Background: a small pinion closes the thumb of an electric hand through this part, which is fixed to the side of the plastic thumb.

It has to suit, from the thumb's hinge, with angles from the thumb's line toward the palm:
- Hinge: a hardened 3 mm pin, on which it turns.
- Pinion: module 0.8, 12 teeth, 20°, profile shift +0.35. Its centre lies 13.72 mm away, at 133° with the thumb at 0°. The thumb needs 22/12 of reduction.
- Travel: −27 to 33°.
- Thumb: two 2.5 mm pins at 9.8 mm, 14° and 36°, carry the torque.
- Torque: 1.16 N m from the motor; an overload clutch slips at 1.8 N m.
- Side room: 3.6 mm, within which it must turn freely.
- Sweat may reach it. One per hand, 100 hands a year.

At the clutch's limit the teeth carry 1.8 N m / 8.8 mm, about 205 N. On a 3 mm face of module 0.8 that bends them at some 260 MPa, so the part is of 16MnCr5 with case-hardened teeth, greased against sweat.

A full gear would waste room, since 60° of travel needs under four tooth pitches. Six teeth of a 22-tooth gear are enough, with spare at both ends. Their profile shift of −0.2 fits the given centre distance.

An arm reaches from the hub to the two thumb pins. It would stand in a hob's way, so outline, holes and teeth are milled in one holding, which also keeps the teeth true to the hinge. The tooth gaps have round roots for the cutter.

The arm stays soft, so that its pin holes can be reamed together with the thumb's. At 3 mm thick the part has 0.3 mm of air on each side.

The part in build123d (millimetres):

```python
"""Thumb sector."""

import math
from build123d import *

CRANK_PIN_D = 2.5
AXLE_D = 3
REAM = 0.03
STEEL_REAM = 0.02
THUMB_REACH = 23.5
THUMB_LEAN = 28
PRESSURE = 20
BACKLASH = 0.06
WORM_MODULE = 0.6
WORM_D = 7.2
WHEEL_TEETH = 22
MODULE, PINION_TEETH, PINION_SHIFT, SECTOR_TEETH, SECTOR_SHIFT = 0.8, 12, 0.35, 22, -0.2
SECTOR_T, SECTOR_SPAN, SECTOR_HUB_R, SECTOR_EYE_R = 3, (-3, 2), 2.7, 2.3  # the span counts teeth from the one in mesh
SECTOR_PINS = [(9.8, 14), (9.8, 36)]
THUMB_TONGUE_W = 10
ABOVE = (Align.CENTER, Align.CENTER, Align.MIN)
BELOW = (Align.CENTER, Align.CENTER, Align.MAX)


def sin(degrees):
    return math.sin(math.radians(degrees))


def cos(degrees):
    return math.cos(math.radians(degrees))


def tan(degrees):
    return math.tan(math.radians(degrees))


def polar(r, angle):
    """The y and z of a point near a hinge."""
    return r * sin(angle), r * cos(angle)


def post(places, d, length, mode=Mode.ADD):
    """A cylinder from each place along its z; backward if the length is negative."""
    with Locations(*places):
        Cylinder(d / 2, abs(length), align=ABOVE if length > 0 else BELOW, mode=mode)


def bore(places, d, length):
    post(places, d, length, Mode.SUBTRACT)


ALONG_X = Rot(0, 90, 0)
HELIX = math.degrees(math.asin(WORM_MODULE / WORM_D))
WORM_CENTRES = (WORM_D + WHEEL_TEETH * WORM_MODULE / cos(HELIX)) / 2
PINION_R, SECTOR_R = MODULE * (PINION_TEETH / 2 + PINION_SHIFT), MODULE * (SECTOR_TEETH / 2 + SECTOR_SHIFT)
SECTOR_X = -THUMB_TONGUE_W / 2, SECTOR_T - THUMB_TONGUE_W / 2
WHEEL_DROP = math.degrees(math.acos((THUMB_REACH - WORM_CENTRES) / (PINION_R + SECTOR_R)))
MESH = 90 + THUMB_LEAN + WHEEL_DROP  # where the pinion lies, seen from the thumb's hinge
SECTOR_GAPS = [MESH + (k - 0.5) * 360 / SECTOR_TEETH for k in range(SECTOR_SPAN[0], SECTOR_SPAN[1] + 2)]


def fan(r, start, end):
    """A slice of a disc between two angles, for a side view."""
    with BuildSketch() as piece:
        Circle(r)
        Polygon((0, 0), *[polar(2 * r, end + (start - end) * k / 4) for k in range(5)], align=None, mode=Mode.INTERSECT)
    return piece.sketch


def kidney(r, start, end, width):
    """A round-ended band that is bent about the hinge, for a side view: here the arm's end round its two pins."""
    with BuildSketch() as room:
        with BuildLine() as way:
            ThreePointArc(*[polar(r, a) for a in (start, (start + end) / 2, end)])
        SlotArc(way.line.edge(), width)
    return room.sketch


def tooth_gap(module, teeth, shift, backlash=BACKLASH, helix=0, rise=0, milled=False):
    """The gap that follows a gear's tooth on +x. A milled gap has a round root; helix and rise stay 0 for this part."""
    pitch = teeth * module / cos(helix) / 2
    base, root, middle = pitch * cos(PRESSURE), pitch + (shift - 1.25) * module, pitch + shift * module + rise

    def flank(r, side):
        roll = math.acos(min(1, base / r))
        half = 90 / teeth + math.degrees((backlash / 2 - (middle - pitch) * tan(PRESSURE)) / pitch + math.tan(roll) - roll - tan(PRESSURE)) + PRESSURE
        return r * cos(half), side * r * sin(half)

    with BuildSketch() as gap:
        with BuildLine():
            low, high = [ThreePointArc(*[flank(r, side) for r in (max(base, middle - module), middle, middle + 1.15 * module)]) for side in (-1, 1)]
            ThreePointArc(low @ 1, ((low @ 1).length, 0), high @ 1)
            if milled:
                ThreePointArc(low @ 0, (root, 0), high @ 0)
            else:
                Polyline(low @ 0, flank(root, -1), flank(root, 1), high @ 0)
        make_face()
    return gap.face().rotate(Axis.Z, 180 / teeth)


def sector_outline():
    """The sector's side view before its teeth are cut: hub, rim, and the arm to its two pins."""
    (pin_r, near), (_, far) = SECTOR_PINS
    with BuildSketch() as outline:
        add(fan(SECTOR_R - 1.25 * MODULE, near, SECTOR_GAPS[-1]))
        add(kidney(pin_r, near, far, 2 * SECTOR_EYE_R))
        Circle(SECTOR_HUB_R)
        for _, angle in SECTOR_PINS:
            with Locations(polar(pin_r / 2, angle)):
                Rectangle(2 * SECTOR_EYE_R, pin_r, rotation=-angle)
        fillet(outline.vertices().sort_by_distance((0, 0, 0))[:2] + outline.vertices().sort_by_distance(polar(SECTOR_R, 60))[:1], 1.5)
        add(fan(SECTOR_R + MODULE, SECTOR_GAPS[0], SECTOR_GAPS[-1]))
    return outline.sketch


def sector_gap():
    return tooth_gap(MODULE, SECTOR_TEETH, SECTOR_SHIFT, milled=True).rotate(Axis.Z, -180 / SECTOR_TEETH)


def sector_holes():
    return [((0, 0), AXLE_D + REAM), *[(polar(*pin), CRANK_PIN_D - STEEL_REAM) for pin in SECTOR_PINS]]


with BuildPart() as sector:
    with BuildSketch(Plane.YZ.offset(SECTOR_X[0])):
        add(sector_outline())
        add([sector_gap().rotate(Axis.Z, 90 - angle) for angle in SECTOR_GAPS], mode=Mode.SUBTRACT)
    extrude(amount=SECTOR_T)
    for at, d in sector_holes():
        bore([Pos(SECTOR_X[0], *at) * ALONG_X], d, SECTOR_T)

result = sector.part
```
